A window robot's ABS detergent tank needs a lid, joined to it for good. x is from the middle, y from the tank's flat front, z from its rim. In mm.

- Tank rim: flat front; back of radius 57 about y -12.5; a notch 13 wide from y 35.5; corners 3.5; wall 1.5.
- The lid holds the tank down on two posts at x ±20, y -7, tops at z 0, with 2.9 screws.
- When the robot wipes sideways, the +y end hangs down. A pump sucks through a tube of 2 bore, which leaves toward -y at x 18.5. There the room above is 8.
- Detergent is poured in at x -44, y 8.5, from a 7 mm spout that ends at z 3.5. A foam ring, 3 thick when free, seals between.
- A steel plate above, with its lower edge at z 3.1, y 30.8 to 32.3, must not drop.
- 100,000 a year.

It has to weld to an ABS tank, so it is an ABS moulding: a 1.5 mm plate on the rim's outline. A low rim underneath, 1.2 mm deep, centres it in the tank with 0.1 mm of play. Two ears, 8 mm wide, reach forward to the posts.

An ultrasonic weld between two flats may leak. So the plate has a pointed ridge underneath, 0.3 mm high and 0.6 mm wide, all round over the middle of the tank's 1.5 mm wall. It melts and makes the seam.

The pump must draw at the low end, so a hood 6.4 mm square stands at y 32 and opens into the tank there. It is 7 mm high, which lifts the spigot clear of the plate. The spigot is 2.6 mm across for the 2 mm tube. It has no barb, because a slide must pull off it; suction only draws the tube tighter.

The hood doesn't empty the tank. Its bore leaves on the upper side, at y 30, while the tank reaches down to y 42. Below y 30 lie about 480 mm² x 25.7 mm of depth = 12 ml, of some 80 ml in all. The pump draws air when these are left, so reckon with 68 ml to spray.

The filler hole is 7.5 mm, a little wider than the spout's bore. Above the plate 2 mm remain for the foam, which is so squeezed by a third.

A small block ends 0.3 mm under the steel plate and keeps it in place.

The model, in CadQuery:

```python
"""Tank lid. x is from the middle; the tank's flat front lies at y = 87.5 and its rim at z = 51.4."""

import math
import cadquery as cq

WALL = 2.2
DRAFT = 1.0
DEEP_DRAFT = 0.6  # tall ribs, bosses and bores
SEAM = (69, 140, 65)  # an outline is half width, half length, end radius
RECESS_Y = 122
CORD_Z = 60
ANCHOR_H = 11
ANCHOR_T = 1.5
ANCHOR_Y = RECESS_Y - WALL - ANCHOR_T
BIG_CLEAR = 3.2
BARB_D, BARB_TIP_D, BARB_BORE, BARB_L = 2.6, 1.9, 0.8, 6  # for tube of 2 mm bore
TANK_R, TANK_Y, TANK_NOTCH_W, TANK_NOTCH_Y, TANK_Z, TANK_T = 57, 87.5, 13, 123, 51.4, 1.5
OUTLET_AT, OUTLET_SIZE, OUTLET_TOP = (18.5, 119.5, 55.8), 6.4, 58.4  # near the tank's low end when the +y end hangs down
TANK_SCREWS = [(-20, 80.5), (20, 80.5)]
RIDGE_W, RIDGE_H, RIDGE_TIP_W = 0.6, 0.3, 0.06  # melts in the ultrasonic weld
FILLER_AT = (-44, 96)
FILLER_BORE = 7


def tank_outline(z, by=0):
    """The tank's outline at height z, grown by a distance."""
    wire = (
        cq.Sketch()
        .push([(0, SEAM[1] - SEAM[2])])
        .circle(TANK_R)
        .push([(0, TANK_Y / 2)])
        .rect(140, TANK_Y, mode="s")
        .push([(0, (TANK_NOTCH_Y + 140) / 2)])
        .rect(TANK_NOTCH_W, 140 - TANK_NOTCH_Y, mode="s")
        .reset()
        .vertices()
        .fillet(3.5)
        .reset()
        .faces()
        .val()
        .outerWire()
    )
    if by:
        wire = wire.offset2D(by)[0]
    return wire.moved(cq.Location((0, 0, z)))


def weld_ridge():
    """The pointed ridge under the plate, all round over the middle of the tank's wall. It is drawn unmelted."""
    rows = [(TANK_Z, RIDGE_W / 2), (TANK_Z - RIDGE_H, RIDGE_TIP_W / 2)]
    outer, inner = [
        cq.Solid.makeLoft([tank_outline(z, side * half - TANK_T / 2) for z, half in rows], True)
        for side in (1, -1)
    ]
    return cq.Workplane(obj=outer).cut(cq.Workplane(obj=inner))


def barb(z0, ridge_d):
    """A hose spigot toward -y, whose tip finds the tube's bore. A ridge wider than the shank would grip the tube; the lid's is narrower, and so plain."""
    shank, ridge, tip, end = BARB_D / 2, ridge_d / 2, BARB_TIP_D / 2, z0 + BARB_L
    profile = [(0, z0), (shank, z0), (shank, end - 2.2), (ridge, end - 1.9), (tip, end), (0, end)]
    return (
        cq.Workplane("XY", origin=OUTLET_ROOT)
        .polyline([(r, -z) for r, z in profile])
        .close()
        .revolve(360, (0, 0, 0), (0, 1, 0))
    )


OUTLET_ROOT = (OUTLET_AT[0], OUTLET_AT[1] - OUTLET_SIZE / 2, OUTLET_AT[2])


def outlet_hood(wall=0):
    """The hood on the lid from which the pump draws, or with a wall the room inside it."""
    size = OUTLET_SIZE - 2 * wall
    return (
        cq.Workplane("XY", origin=(OUTLET_AT[0], OUTLET_AT[1], TANK_Z))
        .rect(size, size)
        .extrude(OUTLET_TOP - wall - TANK_Z, taper=DRAFT)
    )


top = TANK_Z + TANK_T

plate = cq.Workplane("XY").add(tank_outline(TANK_Z)).toPending().extrude(TANK_T)

screw_tabs = (
    cq.Workplane("XY", origin=(0, 0, TANK_Z))
    .pushPoints([(x, (y - 4 + TANK_Y + 5) / 2) for x, y in TANK_SCREWS])
    .rect(8, TANK_Y + 5 - (TANK_SCREWS[0][1] - 4))
    .extrude(TANK_T)
    .edges("|Z")
    .fillet(3.5)
)

lip = (
    cq.Workplane("XY")
    .add(tank_outline(TANK_Z, -TANK_T - 0.1))
    .add(tank_outline(TANK_Z, -TANK_T - 1.2))
    .toPending()
    .extrude(-1.2)
)

outlet_bore = (
    cq.Workplane("XZ", origin=OUTLET_ROOT)
    .workplane(offset=-2)
    .circle(BARB_BORE / 2)
    .extrude(BARB_L + 2)
)

# keeps the anchor plate in its pocket
anchor_rib = (
    cq.Workplane("XY", origin=(0, ANCHOR_Y + 0.25, top))
    .rect(8, 1.5)
    .extrude(CORD_Z - ANCHOR_H / 2 - 0.3 - top, taper=DRAFT)
)

filler_depth = TANK_T + 0.1
filler_r = (FILLER_BORE + 0.5) / 2
filler_hole = cq.Workplane(
    obj=cq.Solid.makeCone(
        filler_r,
        filler_r - filler_depth * math.tan(math.radians(DEEP_DRAFT)),
        filler_depth,
        cq.Vector(*FILLER_AT, top),
        cq.Vector(0, 0, -1),
    )
)

screw_holes = (
    cq.Workplane("XY", origin=(0, 0, TANK_Z))
    .pushPoints(TANK_SCREWS)
    .circle(BIG_CLEAR / 2)
    .extrude(TANK_T)
)

result = (
    plate.union(weld_ridge())
    .union(screw_tabs)
    .union(lip)
    .union(outlet_hood())
    .union(barb(-0.5, ridge_d=BARB_D - 0.1))  # plain, for its slide: suction only draws the tube tighter
    .cut(outlet_hood(1.3))
    .cut(outlet_bore)
    .union(anchor_rib)
    .cut(filler_hole)
    .cut(screw_holes)
)
```
